- The fixed half of a closure on a leg pad: it carries hook tape, on which a strap with loop tape takes hold.
- It is sewn to the free edge of a foam pad, 105 mm long and 5 mm thick, and must fold up over the limb when the pad is closed.
- The hook tape is 50 mm wide and 40 mm long. The strap that meets it is 82 mm wide.
- Pull when closed: about 50 N.
- Opened and closed several times a day, near the skin, and wiped with disinfectant.
- Each machine has two, so 600 a year.

This part has to bend freely and hold a seam, so it is a flat piece of leatherette, 1.5 mm thick and cut from sheet. It can be wiped, and it adds little bulk under the strap.

Its length follows from what is sewn to it: 10 mm of hem on the pad, 40 mm of hook tape and 2 mm beyond, 52 mm in all. Its width of 82 mm matches the strap, so the strap's edges land on the tab and not on the hooks, which stay 16 mm inside each side.

A 50 N pull gives 50 / (82 x 1.5) = 0.4 MPa in the sheet and 25 kPa of shear on the tape. The two free corners are rounded to 8 mm, so they neither scratch nor curl; the sewn edge stays square.

The model, in CadQuery:

```python
"""Pad tab. Sewn to the free edge of the pad. For a leg it is turned out and up over the pad's other end, which is laid over the limb, so that its hook tape faces the strap."""

import cadquery as cq

PAD_STRAP = (82, 110, 1.5)
PAD_TAB = 52

width, _, t = PAD_STRAP
tab = (
    cq.Workplane("XY")
    .rect(width, PAD_TAB)
    .extrude(t)
    .translate((0, PAD_TAB / 2, 0))
    .edges("|Z and >Y")
    .fillet(8)
)

result = tab
```
